Design the shaft that carries the rear wheel's upper link on a stair-climbing robot and turns it through a crank. It rocks 29° each way.

From the shaft's middle:
- the link is 14.5 mm wide at 0, with a 12 mm bore
- ball bearings of 10 mm bore sit from 104 to 109 on both sides
- on the + side a 4 mm ring follows, then the crank from 113 to 123, with a 10 mm bore
- a push rod pulls on the crank at 127, 30 mm from the shaft's axis

Nothing is mounted beyond the bearing on the − side. Link and crank have DIN 6885 keyways, which must line up.

The worst case is 55 N on the wheel at the link's 123 mm radius. That makes 6.8 N m of torque and about 230 N in the rod. The place is dry but dusty. We build ten robots a year with one shaft each.

The push rod pulls outside the bearing, so the crank end decides the strength. At the crank's key seat, bending of 230 N × 14 mm = 3.2 N m and torque of 6.8 N m give about 80 MPa. Turned 7075-T6 at 10 mm carries that easily.

Between the bearings the shaft is turned to 11.96 mm, so that the link slides on. Its shoulders at ±103.8 leave 0.2 mm to each bearing. On the − side it ends flush with the bearing at 109, since nothing follows. On the + side it runs to 126.2, enough for ring, crank and a circlip groove at 123.2.

Two more grooves at ±7.35 hold the link. Both key seats are milled in one line. The bearing seats are 10.005 mm for a light press, and the crank's journal is 9.96 mm so that the crank slides on.

CAD program (CadQuery, mm):

```python
"""Rear shaft."""

from math import copysign
import cadquery as cq

BOTH = (1, -1)
KEY = {6: (2, 1.2, 1), 10: (3, 1.8, 1.4), 12: (4, 2.5, 1.8)}  # DIN 6885 by shaft: square, depth in the shaft, depth in the hub
CLIP_GROOVE = {10: 9.6, 12: 11.5}
GROOVE_W = 1.1
LEAD_IN = 0.4
FIT = 0.04  # comes off shafts that run in bushes or slide into hubs
PRESS = 0.005
FRAME_Y = 105
FRAME_T = 3
SHAFT_D, JOURNAL_D = 12, 10
BEARING_FLANGE = (21, 1)
SHAFT_PLAY = 0.2
SHOULDER_Y = FRAME_Y - BEARING_FLANGE[1] - SHAFT_PLAY
TUBE = 20
TUBE_WALL = 1.5
BUSH_FLANGE, END_PLAY, TUBE_PLAY = 1, 0.2, 0.5
LINK_T = TUBE - 2 * TUBE_WALL - 2 * BUSH_FLANGE - TUBE_PLAY
CRANK_T = 10
LINK_KEY_L, CRANK_KEY_L = 12, 10
SEAT_END, SHAFT_RING = FRAME_Y + FRAME_T + 1, (10.1, 12, 4)  # the ring bears on the inner ring alone
STACK_Y = SEAT_END + SHAFT_RING[2]  # the ring ends and the crank begins here
CRANK_Y = STACK_Y + CRANK_T / 2


def key_place(d, z):
    """On the floor of a key's seat in the +x side of a shaft along z."""
    return cq.Plane(origin=(d / 2 - KEY[d][1], 0, z), xDir=(0, 0, 1), normal=(1, 0, 0))


def key_seat(d, z, length):
    return cq.Workplane(key_place(d, z)).slot2D(length, KEY[d][0]).extrude(KEY[d][0])


def clip_groove(d, z):
    """A circlip's groove runs outward from z."""
    return (
        cq.Workplane("XY", origin=(0, 0, z))
        .circle(d)
        .circle(CLIP_GROOVE[d] / 2)
        .extrude(copysign(GROOVE_W, z))
    )


def spin(profile):
    """Revolves (radius, z) about z."""
    return cq.Workplane("XZ").polyline(profile).close().revolve(360, (0, 0, 0), (0, 1, 0))


def stepped(*steps):
    """The outline of a turned piece from (diameter, z from, z to), lowest first: a high step has a lead-in, a fit's slight one a taper."""
    def corner(d, beside, z, inward):
        if d - beside > 4 * LEAD_IN:
            return [(d / 2 - LEAD_IN, z), (d / 2, z + inward * LEAD_IN)][::inward]
        return [(d / 2, z + inward * LEAD_IN * (0 < d - beside < LEAD_IN))]

    points, sizes = [], [0, *(d for d, *_ in steps), 0]
    for (d, z0, z1), below, above in zip(steps, sizes, sizes[2:]):
        points += corner(d, below, z0, 1) + corner(d, above, z1, -1)
    return [(0, steps[0][1]), *points, (0, steps[-1][2])]


def shaft_steps(near, far):
    """An upper shaft: bearing seats beside the shoulders, and slimmer beyond them."""
    slim, seat = JOURNAL_D - FIT, JOURNAL_D + PRESS
    steps = [(slim, -near, -SEAT_END), (seat, -SEAT_END, -SHOULDER_Y), (SHAFT_D - FIT, -SHOULDER_Y, SHOULDER_Y), (seat, SHOULDER_Y, SEAT_END), (slim, SEAT_END, far)]
    return [s for s in steps if s[2] > s[1]]


def either_side(d, z):
    return [(d, s * z) for s in BOTH]


END_LINK_KEY = (SHAFT_D, 0, LINK_KEY_L)
CRANK_KEY = (JOURNAL_D, CRANK_Y, CRANK_KEY_L)
END_LINK_CLIPS = either_side(SHAFT_D, (LINK_T + END_PLAY) / 2)
CRANK_CLIP = (JOURNAL_D, CRANK_Y + CRANK_T / 2 + END_PLAY)
REAR_SHAFT = shaft_steps(SEAT_END, CRANK_CLIP[1] + 3)
REAR_SHAFT_KEYS, REAR_SHAFT_CLIPS = [END_LINK_KEY, CRANK_KEY], [*END_LINK_CLIPS, CRANK_CLIP]

part = spin(stepped(*REAR_SHAFT))
for key in REAR_SHAFT_KEYS:
    part = part.cut(key_seat(*key))
for clip in REAR_SHAFT_CLIPS:
    part = part.cut(clip_groove(*clip))

result = part
```
